Design the catch that keeps a drone's removable arm on its spigot. It rides on a leaf spring inside the spigot and springs outward through all the walls.

Radii from the spigot's axis:

- Leaf: outer face at 6.37, 0.61 thick, with a 3.1 hole.
- Spigot surface: 9.97, with a 7.5 hole.
- Arm: an inner sleeve from 10 to 10.95 and a tube from 11.0 to 11.9, with one 6.4 hole through both.

It has to:

- hold 50 N along the spigot with nothing else tightened;
- stand far enough out to be seen and felt;
- release when a bare thumb presses it level with the arm's outside, since a thumb reaches no deeper;
- stay on the leaf for good, in rain and dust.

480 a year.

The release decides the shape. A thumb stops at a radius of 11.9 mm, while a plain pin would have to sink to 10 to free the sleeve. The top 2.2 mm is therefore a 45° cone. With the tip level with the arm, the cone starts at 9.7, below the sleeve's bore, so the sleeve's edge rides over it and pushes the button the rest of the way.

At rest the button is 7.13 mm high and its tip stands at 13.5, which is 1.6 mm proud. The straight 6 mm part then reaches 11.3, past the whole sleeve wall, so a pull meets a square side and not the cone. The spigot's hole leaves 0.75 mm round the button, so until the button leans on the hole's rim, its 3 mm shank carries the pull to the leaf. At 50 N that is 7 MPa in shear and, with a lever of up to 4.9 mm, 93 MPa in bending; soft 304 yields at about 200. The same pull bends the leaf inward and tilts the button, which these sums do not cover. So pull the first arm with 50 N, with nothing else tightened, before the rest are made.

It is turned in stainless 304, which resists weather and is soft enough to rivet. A 3 mm shank passes through the leaf and is headed over to 4.2 mm, 0.5 mm high; the 6 mm shoulder bears on the other face.

The part in CadQuery (millimetres):

```python
"""Latch button, drawn as riveted on the leaf. It is turned with a plain 3 mm shank, about 1.6 long, which then forms the head."""

import math
import cadquery as cq

SPIGOT_BORE = 14.54
LATCH_D = 6
LATCH_CONE = 2.2
LATCH_TIP = 13.5
LATCH_SHANK = 3
LATCH_STAKE = (4.2, 0.5)
LEAF_T = 0.61
LEAF_W = 7
LEAF_END_X = math.sqrt(SPIGOT_BORE ** 2 - LEAF_W ** 2) / 2  # how far from the spigot's axis the leaf's outer face lies when its edges bear in the bore


def turned(*profile):
    """A solid of revolution about z from (radius, z) corners."""
    return cq.Workplane("XZ").polyline(profile).close().revolve(360, (0, 0), (0, 1))


LATCH_H = LATCH_TIP - LEAF_END_X


def latch_button(*tail):
    """z = 0 stands on the leaf; tail lists the (radius, z) corners of its shank's end."""
    r = LATCH_D / 2
    return turned(*tail, (LATCH_SHANK / 2, 0), (r, 0), (r, LATCH_H - LATCH_CONE), (r - LATCH_CONE, LATCH_H), (0, LATCH_H))


r, low = LATCH_STAKE[0] / 2, -LEAF_T - LATCH_STAKE[1]

result = latch_button((0, low), (r, low), (r, -LEAF_T), (LATCH_SHANK / 2, -LEAF_T))
```
